A drone's motor mount sits on top of a 40 mm carbon tube. This is the lower half that grips the tube. Datum: the motor's axis and the tube's axis; x runs outward.

At its top, 36 mm above the tube's axis, the upper half covers x -88 to 48 and is 51 mm wide, not counting the motor's round 88 mm flange and the screw bosses. Its sides lean in by 1.5° down to its lower edge, 0.6 mm above the axis, where it is 49.1 mm wide. It has M4 threads at x -72 and 8, y ±26.5. The tube ends at x 20. Beyond it both halves enclose a cable space, then a lamp lens, 40 mm across, with a 43.5 mm flange from x 41 to 44.5.

On four of a drone's six arms, a spray drop hangs from a flat face 35 mm below the axis, on M3 screws at x -43.5 and 7.5, y ±17.5. The drop's flange covers the whole face; an 11 mm hole in its middle, at x -18, leads down through the hollow drop.

Lift of 285 N pulls the upper half off the tube. Spray gets in everywhere, so water must not collect. 12,000 a year.

Lift goes through the four M4 screws into this half, which hangs under the tube. The pair near the motor takes about nine tenths, some 256 N. That is light work for aluminium, so the shape follows from gripping and casting.

A380 die casting gives seat, ears and drop pad in one shot at 12,000 a year. The seat has the tube's 20 mm radius and a wall of about 3.6 mm, or 3.2 mm above the pad's pockets. The half stops 0.6 mm below the axis, which leaves a 1.2 mm slit, so the screws squeeze the tube and not metal on metal.

The pad for the drop would be a thick lump. Three pockets with 2 mm ribs between them keep its walls even, and round bosses take the M3 threads. Ears and pad have 1.5° of draft and pockets 3°. The ends of the round body are shallow cones, with over 2° at the bottom but almost none beside the slit, so the die must be polished there along its pull.

A groove holds the lens flange without screws. A 3 mm hole drains the cable space at its lowest line. The drop's flange shuts the pad's pockets from below, and only the middle one lies over its hole, so with plain ribs the two outer pockets would hold water. Each of the two ribs therefore has a notch 5 mm wide and 3 mm deep in its lower edge, at y 0, which drains the outer pocket into the middle one. Powder coating keeps spray off the metal.

CAD program (build123d, mm):

```python
"""Mount clamp."""

from math import radians, tan
from build123d import *

BOTH = (1, -1)
X = Vector(1, 0, 0)
Z = Vector(0, 0, 1)
CAST_DRAFT, CAST_CORE_DRAFT = 1.5, 3  # die castings
M4_CLEAR = 4.5
TUBE_D = 40
TUBE_PAST = 20
MOUNT_X0, MOUNT_X1, MOUNT_W, MOUNT_TOP, MOUNT_WALL = -88, 48, 51, 36, 3.2
CLAMP_GAP, CLAMP_EAR_H = 0.6, 9
CLAMP_SCREWS = [(x, s * 26.5) for x in (-72, 8) for s in BOTH]
HUMP_TOP = TUBE_D / 2 + MOUNT_WALL
CHAMBER_DRAIN = (Vector(TUBE_PAST + 11, 0, 0), -Z, 3, MOUNT_W / 2)  # in the floor of the cable chamber
DROP_X, DROP_PAD, PAD_L, PAD_W, PAD_WALL, PAD_RIB, PAD_BOSS_D = -18, -35, 60, 44, 2.2, 2, 6
DROP_SCREWS = [(DROP_X + sx * 25.5, sy * 17.5) for sx in BOTH for sy in BOTH]
PAD_NOTCH_W, PAD_NOTCH_H = 5, 3  # in the pad's ribs, to drain the outer pockets
LENS_X = 41
LENS_D = 40
LENS_FLANGE_D = 43.5
LENS_FLANGE_T = 3.5


def facing(at, axis, x=None):
    return Plane(origin=at, z_dir=axis) if x is None else Plane(origin=at, x_dir=x, z_dir=axis)


def rise(length, angle):
    return length * tan(radians(angle))


def polygon(points, plane=Plane.XY, radius=0):
    anticlockwise = sum(a[0] * b[1] - b[0] * a[1] for a, b in zip(points, points[1:] + points[:1])) > 0
    with BuildSketch(plane) as shape:
        Polygon(*(points if anticlockwise else points[::-1]), align=None)
        if radius:
            fillet(shape.vertices(), radius)
    return shape.sketch


def rectangle(width, height, plane=Plane.XY, radius=0):
    return polygon([(-width / 2, -height / 2), (width / 2, -height / 2), (width / 2, height / 2), (-width / 2, height / 2)], plane, radius)


def turn(points, plane=Plane.XY, mode=Mode.ADD):
    """Revolves a half section of (radius, height) points about the plane's normal."""
    revolve(polygon(points, facing(plane.origin, -plane.y_dir, plane.x_dir)), Axis(plane.origin, plane.z_dir), mode=mode)


def peg(at, axis, d, length, draft=0, mode=Mode.ADD):
    turn([(0, 0), (d / 2, 0), (d / 2 - rise(length, draft), length), (0, length)], facing(at, axis), mode)


def bore(at, axis, d, depth, draft=0):
    peg(at, axis, d, depth, draft, Mode.SUBTRACT)


def block(x0, x1, y0, y1, z0, z1, radius=0, draft=0, mode=Mode.ADD):
    """A block that narrows by its draft from z0 towards z1, up or down."""
    plane = facing(((x0 + x1) / 2, (y0 + y1) / 2, z0), Z if z1 > z0 else -Z, X)
    extrude(rectangle(abs(x1 - x0), abs(y1 - y0), plane, radius), abs(z1 - z0), taper=draft, mode=mode)


ALONG_X = facing((0, 0, 0), X, Z)


def mount_bore():
    """What both halves of the mount leave free: the tube's seat, the cable chamber and the groove for the lens."""
    r, groove = TUBE_D / 2, LENS_FLANGE_D / 2 + 0.2
    with BuildPart() as room:
        turn([(0, MOUNT_X0 - 1), (r, MOUNT_X0 - 1), (r, TUBE_PAST + 0.2), (r - 2, TUBE_PAST + 1), (r - 2, LENS_X - 0.05),
              (groove, LENS_X + 0.2), (groove, LENS_X + LENS_FLANGE_T - 0.2),
              (LENS_D / 2 + 0.1, LENS_X + LENS_FLANGE_T + 0.05), (LENS_D / 2 + 0.1, MOUNT_X1 + 1), (0, MOUNT_X1 + 1)], ALONG_X)
    return room.part


def tapped(at, way, d, depth):
    """A blind thread at its major diameter, with the tap drill's hole beyond it."""
    pitch = {3: 0.5, 4: 0.7}[d]
    core, end = (d - pitch) / 2, depth + 3 * pitch
    turn([(0, 0), (d / 2, 0), (d / 2, depth), (core, depth), (core, end), (0, end + 0.6 * core)], facing(at, way), Mode.SUBTRACT)


def clamp_pockets():
    """The rooms between the ribs of the pad under the clamp, and the notches that join them."""
    lean = rise(-DROP_PAD, CAST_DRAFT)
    half_l, half_w = PAD_L / 2 - lean - PAD_WALL, PAD_W / 2 - lean - PAD_WALL
    with BuildPart() as pockets:
        cell = (2 * half_l - 2 * PAD_RIB) / 3
        for k in (-1, 0, 1):
            x = DROP_X + k * (cell + PAD_RIB)
            block(x - cell / 2, x + cell / 2, -half_w, half_w, DROP_PAD, -CLAMP_EAR_H, 3, CAST_CORE_DRAFT)
        block(DROP_X - cell, DROP_X + cell, -PAD_NOTCH_W / 2, PAD_NOTCH_W / 2, DROP_PAD, DROP_PAD + PAD_NOTCH_H, draft=CAST_CORE_DRAFT)
        for x, y in DROP_SCREWS:
            peg((x, y, DROP_PAD), Z, PAD_BOSS_D, -DROP_PAD, -CAST_CORE_DRAFT, Mode.SUBTRACT)
        peg((MOUNT_X0, 0, 0), X, 2 * HUMP_TOP, MOUNT_X1 - MOUNT_X0, mode=Mode.SUBTRACT)
    return pockets.part


def clamp_taps():
    return [((x, y, DROP_PAD), Z, 3, 6) for x, y in DROP_SCREWS]


drilled = True

lean = rise(MOUNT_TOP - CLAMP_GAP, CAST_DRAFT)
with BuildPart() as clamp:
    outer = MOUNT_W / 2 - lean
    turn([(0, MOUNT_X0 + lean), (outer - 1, MOUNT_X0 + lean + 1), (outer - 1, LENS_X - 6), (outer, LENS_X - 2),
          (outer, MOUNT_X1 - lean - 1), (0, MOUNT_X1 - lean)], ALONG_X)
    split(bisect_by=Plane.XY.offset(-CLAMP_GAP), keep=Keep.BOTTOM)
    for x, y in CLAMP_SCREWS[::2]:
        block(x - 5, x + 5, -y - 5, y + 5, -CLAMP_GAP, -CLAMP_EAR_H, 3, CAST_DRAFT)
    block(DROP_X - PAD_L / 2, DROP_X + PAD_L / 2, -PAD_W / 2, PAD_W / 2, -CLAMP_GAP, DROP_PAD, 4.5, CAST_DRAFT)
    add(clamp_pockets(), mode=Mode.SUBTRACT)
    add(mount_bore(), mode=Mode.SUBTRACT)
    if drilled:
        with Locations(*[(x, y, 0) for x, y in CLAMP_SCREWS]):
            Hole(M4_CLEAR / 2, CLAMP_EAR_H)
        for hole in clamp_taps():
            tapped(*hole)
        bore(*CHAMBER_DRAIN)

result = clamp.part
```
